A shielded cell has a front wall of lead and steel that is bolted between two level members of a welded frame. A third, equal member ties the frame near the floor. Design this member.

- It is welded between two posts whose facing sides are 1,036 mm apart and 80 mm deep.
- Three M10 bolts pass upright through it, at the middle and 380 mm to each side, 7 mm in front of its centre line. Cast lead and welds scatter their places by up to 2 mm.
- A lead bar 70 x 70 mm lies inside it along the wall. Tubes in that bar carry the bolts' clamping force.
- Worst load: 16 kN down, spread along its length.
- Indoors, behind skins.
- 120 a year.

The lead bar calls for a hollow member, and the posts give its depth, so I take standard 80 x 80 x 4 mm square tube in S235. Its 72 mm inside takes the 70 mm bar with 2 mm to spare. The tube is sawn to 1,036 mm and then only drilled.

Three 14 mm holes go through both level walls, 7 mm in front of the centre line. They leave an M10 bolt 2 mm each way, which is the scatter.

The middle hole lies where bending is greatest. The moment is 16,000 x 1.036/8 = 2,070 N m. With the holes taken out, the section modulus is about 24,000 mm³, so the stress is 86 MPa, under half of the steel's yield. The tubes in the lead keep the bolts from squeezing the walls together.

It is painted with the welded frame.

The model, in OpenSCAD:

```openscad
// Wall rail.

$fn = 96;

WIDTH = 1200;
SKIN = 2;
TUBE_SIDE = 80;  // welded frame
TUBE_WALL = 4;
POST_X = WIDTH / 2 - SKIN - TUBE_SIDE / 2;
POST_Y = 76;
RAIL_HALF = POST_X - TUBE_SIDE / 2;
LEAD = 50;
WALL_FACE = 35;
WALL_PLATE = 8;
WALL_POCKET = LEAD + 2;
WALL_BOLT_HOLE = 14;
WALL_BOLT_X = [-380, 0, 380];
WALL_BOLT_Y = WALL_FACE + WALL_PLATE + WALL_POCKET / 2;
eps = 0.01;

module rounded(w, h, r) {
    offset(r = r)
        square([w - 2 * r, h - 2 * r], center = true);
}

// A square tube along X, centred on the origin.
module square_tube(length) {
    inside = TUBE_SIDE - 2 * TUBE_WALL;
    rotate([90, 0, 90])
        linear_extrude(height = length, center = true)
            difference() {
                rounded(TUBE_SIDE, TUBE_SIDE, 2 * TUBE_WALL);
                rounded(inside, inside, TUBE_WALL);
            }
}

module rail_bolts() {
    for (x = WALL_BOLT_X)
        translate([x, WALL_BOLT_Y - POST_Y, 0])
            cylinder(d = WALL_BOLT_HOLE, h = TUBE_SIDE + 2 * eps, center = true);
}

difference() {
    square_tube(2 * RAIL_HALF);
    rail_bolts();
}
```
